Design a push button for a baby toy: 5 mm of travel, sprung back, not turning. Z is counted outward from the toy's face; X and Y from the centre of the button's head.

The button runs on an axis 3.2 mm from that centre, at -99°. On this axis stands a sleeve, 13 mm bore and 16 outside, up to Z 12.8; its rim ends the push. In the sleeve sits a spring of 9.4 mm, from Z 0 to 17.8 when the button is out. The face behind has a hole of 8.1 mm with flats 6.5 apart, parallel to the -99° direction, narrowing slightly down to Z -8. Behind it a retainer is screwed on with a 2.6 mm screw, 6 mm of it in your part, 2 of them its point. Its socket is 7.2 mm with flats 5.6 apart, parallel to the hole's, from Z -8 to -11. It is guided down to Z -18, and its arm runs in a slot that keeps it from turning.

The head must hide the sleeve from the front and stay below Z 25. Under it the toy's brow rises to Z 5.2. Pulls are 90 N outward and 67 N sideways. 100,000 a year.

Children press buttons on the edge and pull them sideways, so guidance comes first. Under the head a 12.7 mm barrel runs in the sleeve, and the stem reaches back to the retainer. With 67 N at the front face, 9.2 mm above the sleeve, the rear guide sees only 67 × 9.2 / 31 = 20 N.

The barrel is hollow and houses the spring. The stem has two flats that keep the button from turning. They do so in the retainer's socket, with about 3° of play each way; the hole in the face alone would allow 14°. The stem tapers from 7.5 to 6.9 mm, so it leaves its mould easily and enters the socket. A pilot hole 20 mm deep takes the screw and cores the stem. At 90 N the 4 mm of full thread see 90 / (π × 2.6 × 4) = 2.8 MPa.

The head is a hexagon 26 mm across flats with rounded edges and 1.8 mm walls. That covers the offset sleeve, which reaches 11.2 mm from the centre. But the head's rim stands 6.3 mm above the brow and comes down to 1.3 mm, so over a bare brow it would pinch a small finger: the gap lets in a 5 mm rod and not a 12 mm one. A lower rim is no cure, as 5 mm of travel needs a gap of more than 5 mm. So the face's designer is asked for a block around the sleeve that fills the head from below, up to Z 12.3 and 0.45 mm clear of its inner walls. Where the head overhangs the toy's upper edge, the block follows it and runs back along the toy's side, so that it leaves its mould. The button is safe only with this block, and its hollow is drawn to suit: the block reaches 12.3 - 11.5 = 0.8 mm into the head when the button is out, and stays 0.5 mm below its ceiling when it is pushed home. A finger then gets no further under the rim than 1.8 + 0.45 = 2.25 mm, which is only the round of its tip. A dish in the head's front has a 2.3 mm floor, because this floor carries the stem. All of the button is one ABS moulding.

The model, in FreeCAD:

```python
"""Yellow bolt."""

import FreeCAD as App
import Part
from FreeCAD import Vector
from math import cos, radians, sin, tan

THIN = 1.8
PIN_DRAFT = 0.55
PILOT = 2.1
KEY_D = 7.0
KEY_FLATS = 5.4
HUB_PILOT = 20
PANEL = 20  # the toy's face: BOLT_FACE, BOLT_CEILING, BARREL_END and GUIDE_END count from 20 behind it, the finished part from the face itself
YELLOW_BOLT = (-39.7, 176.6), 26, 14, 21, 3.2, -99
BOLT_FACE = 42
BOLT_H = 10.5
BOLT_DISH = 1.9
BOLT_FLOOR = 2.3  # the dish's wall, which carries the stem
BOLT_CEILING = BOLT_FACE - BOLT_DISH - BOLT_FLOOR
BARREL_D = 12.7
BARREL_BORE = 10.3
BARREL_END = 26.5
GUIDE_END = 12
RETAINER_SOCKET = 3


def polar(radius, angle, about=(0, 0)):
    return about[0] + radius * cos(radians(angle)), about[1] + radius * sin(radians(angle))


def slope(angle):
    return tan(radians(angle))


def post(d, tip, root, draft):
    """A round boss, or the hole that a core pin leaves: d across at the tip, wider toward the root."""
    length = abs(tip - root)
    direction = Vector(0, 0, 1 if root > tip else -1)
    return Part.makeCone(d / 2, d / 2 + length * slope(draft), length, Vector(0, 0, tip), direction)


def pilot(mouth, end):
    """A hole for a tapping screw, which narrows from its mouth."""
    return post(PILOT - 2 * abs(end - mouth) * slope(PIN_DRAFT), end, mouth, PIN_DRAFT)


def hexagon(apothem, radius, turn, z):
    """The wire of a hexagon with rounded corners."""
    arcs = []
    for i in range(6):
        angle = turn + 60 * i
        centre = polar((apothem - radius) / cos(radians(30)), angle)
        arcs.append([Vector(*polar(radius, angle + a, centre), z) for a in (-30, 0, 30)])
    edges = []
    for i, arc in enumerate(arcs):
        edges.append(Part.Arc(*arc).toShape())
        edges.append(Part.LineSegment(arc[2], arcs[(i + 1) % 6][0]).toShape())
    return Part.Wire(edges)


def key(root, tip, more=0.0, d=KEY_D, flats=KEY_FLATS):
    """A round bar with two flats, which narrows from the root down to the tip."""
    length = root - tip
    narrowing = length * slope(PIN_DRAFT)
    r, y = (d + more) / 2, (flats + more) / 2
    bar = Part.makeCone(r - narrowing, r, length, Vector(0, 0, tip))
    outline = Part.makePolygon([
        Vector(-d, -y, root),
        Vector(-d, y, root),
        Vector(-d, y - narrowing, tip),
        Vector(-d, narrowing - y, tip),
        Vector(-d, -y, root),
    ])
    return bar.common(Part.Face(outline).extrude(Vector(2 * d, 0, 0)))


def bolt_head(bolt, inset=0.0):
    _, flats, dish, turn, _, _ = bolt
    face = BOLT_FACE - PANEL
    root, tip = face - BOLT_H - inset / 2, face - inset
    apothem, radius = flats / 2 - inset, 2.6 - inset * 0.8
    narrowing = (tip - root) * slope(1.5)
    head = Part.makeLoft([
        hexagon(apothem, radius, turn, root),
        hexagon(apothem - narrowing, radius - narrowing, turn, tip),
    ], True, True)
    top_edges = [e for e in head.Edges if e.CenterOfMass.z > tip - 0.01]
    head = head.makeFillet(2 - inset * 0.8, top_edges)
    return head.cut(post(dish - 0.6 + 2 * inset, face - BOLT_DISH - inset * BOLT_FLOOR / THIN, face + 1, 8))


bolt = YELLOW_BOLT

stem = App.Placement(Vector(*polar(bolt[4], bolt[5]), 0), App.Rotation(Vector(0, 0, 1), bolt[5])).toMatrix()
end = GUIDE_END - RETAINER_SOCKET - PANEL

# it runs in the sleeve and takes the side loads of a fall; the spring lies in it
barrel = post(BARREL_D, BARREL_END - PANEL, BOLT_FACE - PANEL, PIN_DRAFT)
barrel = barrel.makeChamfer(0.3, [min(barrel.Edges, key=lambda e: e.CenterOfMass.z)])
barrel = barrel.cut(post(BARREL_BORE - 0.2, BOLT_CEILING - PANEL, 0, PIN_DRAFT))

room = bolt_head(bolt, THIN).cut(barrel.transformed(stem))

below = Part.makeBox(40, 40, 40, Vector(-20, -20, BOLT_CEILING - PANEL - 1 - 40))
sleeve = barrel.common(below).transformed(stem)

# the flats keep the bolt from turning
flat_key = key(BOLT_CEILING - PANEL + 0.3, end, 0.5).transformed(stem)

part = bolt_head(bolt).cut(room)
part = part.fuse(sleeve).removeSplitter()
part = part.fuse(flat_key).removeSplitter()
part = part.cut(pilot(end, end + HUB_PILOT).transformed(stem))

result = part
Part.show(result)
```
